We need a light-tight link between a card reader's camera and the card holder of an indoor toy, 30,000 a year. Datum: the card's back is z 0, z points out to the viewer, y up; mm.

- Card holder: locating ring 24.2 across from z -3 to -2, around a 21 aperture. Two 2.6 x 12 screws come through it at x ±18, heads at z -2.4.
- Shell wall between holder and hood: hole 24.4 across with a notch 2.2 wide and 1.4 high at the top; inner face at about z -5.6 in the middle and -8.5 at the screws.
- Camera board: face at z -29, two 2.6 x 8 screws at x ±18, lens barrel 6.4 across and 5 long, lamps at x ±7.
- Clear window: 20 across, 1 thick.

The lamps must light the card, but neither shine into the lens nor mirror in the window. The camera weighs 3 g; the toy gets dropped.

Stray light decides the shape and colour: a closed tube, moulded in black ABS, with walls of 1.5 to 1.9 mm.

A baffle 1.8 mm thick crosses the tube at z -23.9. The lens looks through a 6.6 mm hole in it and the lamps through 4.8 mm holes. The window is glued on the baffle's front, 0.1 mm from the lens tip. Light mirrored by the window's back meets the baffle instead of the lens.

The 24 mm nose passes the shell and enters the holder's ring by 0.9 mm. Its key fits the notch, so the hood cannot sit turned.

A 2 mm flange joins the tube to two bosses at x ±18. Their front ends follow the shell's inner face, so the holder's screws clamp the wall between holder and hood. The same bosses take the camera's screws from behind. The two screws in each end about 8 mm apart.

CAD program (CadQuery, mm):

```python
"""Camera hood. Keeps stray light from the camera, and takes the card holder's screws. The window lies on a baffle between lens and lamps, so that it can't mirror them."""

import math
import cadquery as cq

WALL = 2.0
DEEP_DRAFT = 0.6  # long posts, bores and ribs
SHALLOW = 3.0  # faces up to this depth need no draft
LEAD_IN = 0.4
BOSS_D = 5.5
PILOT_D = 2.1
SEAM_R, SEAM_Z, SEAM_WALL = 62.5, 57.0, 2.2
SHOULDER_R, SHOULDER_Z = 58.4, 138.0
EYE_Y, EYE_Z, EYE_LEAN = -63.8, 103.4, 2.0
EYE_SCREW_X = 18.0
NOSE_D = 24.0
NOSE_KEY_W = 2.0
NOSE_KEY_H = 1.3
WINDOW_D = 20.0
WINDOW_Z = -23.9
BAFFLE_T = 1.8
LENS_BARREL_D, LAMP_PITCH, LAMP_HOLE_D = 6.4, 14.0, 4.8
HOOD_FLANGE_Z, CAMERA_Z = -12.0, -29.0


def lean(height, angle=DEEP_DRAFT):
    """What a drafted face gains over that height."""
    return abs(height) * math.tan(math.radians(angle))


EYE = cq.Location((0, EYE_Y, EYE_Z), (1, 0, 0), 90 - EYE_LEAN)
EYE_SCREWS = [(s * EYE_SCREW_X, 0) for s in (-1, 1)]


def turned(points, places=((0, 0),)):
    """Revolves an (r, z) outline about the upright through each place."""
    body = cq.Workplane("XZ").polyline(points).close().revolve(360, (0, 0, 0), (0, 1, 0)).val()
    return cq.Workplane("XY").pushPoints(places).eachpoint(lambda loc: body.moved(loc))


def pillars(places, d, root, tip):
    """Upright posts or cored holes, d across at the height tip and wider toward root."""
    return turned([(0, root), (d / 2 + lean(tip - root), root), (d / 2, tip), (0, tip)], places)


def holes(places, d, mouth, floor, lead_in=LEAD_IN):
    """Cored holes with a chamfered mouth. Deep ones have draft, and are d across at the depth SHALLOW."""
    depth, way = abs(floor - mouth), math.copysign(1, floor - mouth)
    slope = lean(1) if depth > SHALLOW else 0
    wide, narrow = d / 2 + slope * (SHALLOW - lead_in), d / 2 - slope * (depth - SHALLOW)
    edge = [(wide + lead_in, mouth), (wide, mouth + way * lead_in)] if lead_in else [(wide, mouth)]
    return turned([(0, mouth), *edge, (narrow, floor), (0, floor)], places)


# The room inside the toy's shell, about the toy's centre line with z 0 at the table.
# EYE is where the card's back, the hood's own z 0, lies in it.
shell_room = turned([
    (0, SEAM_Z),
    (SEAM_R - SEAM_WALL, SEAM_Z),
    (SHOULDER_R - WALL + 0.2, SHOULDER_Z - 1.2),
    (0, SHOULDER_Z - 1.2),
])

nose, back, r = -WALL - 0.1, HOOD_FLANGE_Z - WALL, NOSE_D / 2

hood = pillars(EYE_SCREWS, BOSS_D, HOOD_FLANGE_Z, -4).intersect(
    cq.Workplane(obj=shell_room.val().moved(EYE.inverse))
)
flange = cq.Workplane("XY", origin=(0, 0, back))
hood = (
    hood
    .union(flange.slot2D(2 * EYE_SCREW_X + 8, 9).extrude(WALL))
    .union(flange.circle(r + 2).extrude(WALL))
)

# Nose with its key, and the tube to the camera
key = (
    cq.Workplane("XY", origin=(0, r + (NOSE_KEY_H - 1) / 2, HOOD_FLANGE_Z))
    .rect(NOSE_KEY_W + 0.16, NOSE_KEY_H + 1)
    .extrude(-4.4 - HOOD_FLANGE_Z, taper=DEEP_DRAFT)
)
hood = (
    hood
    .union(turned([(0, back), (r + lean(nose - back), back), (r, nose - 0.3), (r - 0.3, nose), (0, nose)]))
    .union(key)
    .union(pillars([(0, 0)], NOSE_D - 0.4, back, CAMERA_Z))
    .union(pillars(EYE_SCREWS, BOSS_D, back, CAMERA_Z))
)

# Bore on both sides of the baffle, and its holes for lens and lamps
hood = (
    hood
    .cut(pillars([(0, 0)], WINDOW_D + 0.3, nose, WINDOW_Z))
    .cut(pillars([(0, 0)], WINDOW_D + 0.6, CAMERA_Z, WINDOW_Z - BAFFLE_T))
    .cut(holes([(0, 0)], LENS_BARREL_D + 0.2, WINDOW_Z - BAFFLE_T, WINDOW_Z, 0.3))
    .cut(holes([(s * LAMP_PITCH / 2, 0) for s in (-1, 1)], LAMP_HOLE_D, WINDOW_Z - BAFFLE_T, WINDOW_Z, 0))
    .cut(holes(EYE_SCREWS, PILOT_D, CAMERA_Z, back - 3))
    .cut(holes(EYE_SCREWS, PILOT_D, -6, back - 3))
)

result = hood
```
